A chain of air bellows on a glove finger has to be shut at its far end, and this part does it. The last bellows ends in a flexible PVC neck, 8.4 mm outside and 7.4 mm inside. The neck passes through a ring of 1.5 mm wire with an 8.5 mm bore and ends 3 mm beyond the ring's middle. Suction pulls the closed end back towards the ring with 12 N, and the thin neck must not carry that alone. Pressure of up to 125 kPa pushes the closure outward. It sits at the fingertip, where it is touched and knocked, so no sharp edge may face outward. The joint is permanent and airtight. We use 100,000 a year.

The plug fills the neck and caps its end. A stem of 7.35 mm fills its bore, and a cap with an 11.5 mm rim reaches over its outside, with a groove 2.2 mm deep between them. Hard PVC is solvent-cemented to the neck.

The rim stops 0.8 mm from the ring's middle, 0.05 mm short of the wire. Under suction it bears on the wire's crown, a circle of 10 mm, and the ring takes the 12 N. Under pressure the cement holds 0.125 MPa × 43 mm² = 5.4 N. Suction loads it more: of the 12 N, the air presses 0.075 MPa × 43 mm² = 3.2 N on the plug itself, and the folds pull the other 9 N or so through neck and cement. Over the 3 mm of neck beyond the ring's middle, π × 7.35 mm × 3 mm = 69 mm², that is 0.13 MPa, which a solvent-cemented joint carries easily.

The stem is hollow, with a 4.4 mm bore, so its wall stays near 1.5 mm like the 1.2 mm cap. The cap's outer edge is bevelled for the hand.

It is injection moulded and parted at the rim. One core forms both groove and bore, and the stem tapers for it.

The model, in CadQuery:

```python
"""Tip plug. Shuts a chain, x into the bellows from the middle of the wire ring. The hard stem fills the neck, and the cap's rim bears on the wire, which takes the pull."""

import cadquery as cq

NECK_BORE = 7.4
NECK_OUT = 3
TUBE_BORE = 4.4
CEMENT_PLAY = 0.05
SEAT_END = 2.4
EYE_PLAY = 0.1
BEAD_D = 11.5
TIP_HEAD = 1.2
WIRE_D = 1.5

SEAT_D = NECK_BORE - CEMENT_PLAY
TIP_RIM = -(WIRE_D + EYE_PLAY) / 2

face, groove = -NECK_OUT - TIP_HEAD, SEAT_D + 2
cap = [(face, 0), (face, BEAD_D - 3), (face + 1, BEAD_D - 0.1), (TIP_RIM, BEAD_D), (TIP_RIM, groove + 0.1), (-NECK_OUT, groove), (-NECK_OUT, SEAT_D)]
stem = [(SEAT_END - 1, SEAT_D - 0.08), (SEAT_END, SEAT_D - 0.7), (SEAT_END, TUBE_BORE + 0.2), (-NECK_OUT, TUBE_BORE), (-NECK_OUT, 0)]

# (along, diameter) corners, turned about x
plug = (
    cq.Workplane("XY")
    .polyline([(a, d / 2) for a, d in cap + stem])
    .close()
    .revolve(360, (0, 0, 0), (1, 0, 0))
)

result = plug
```
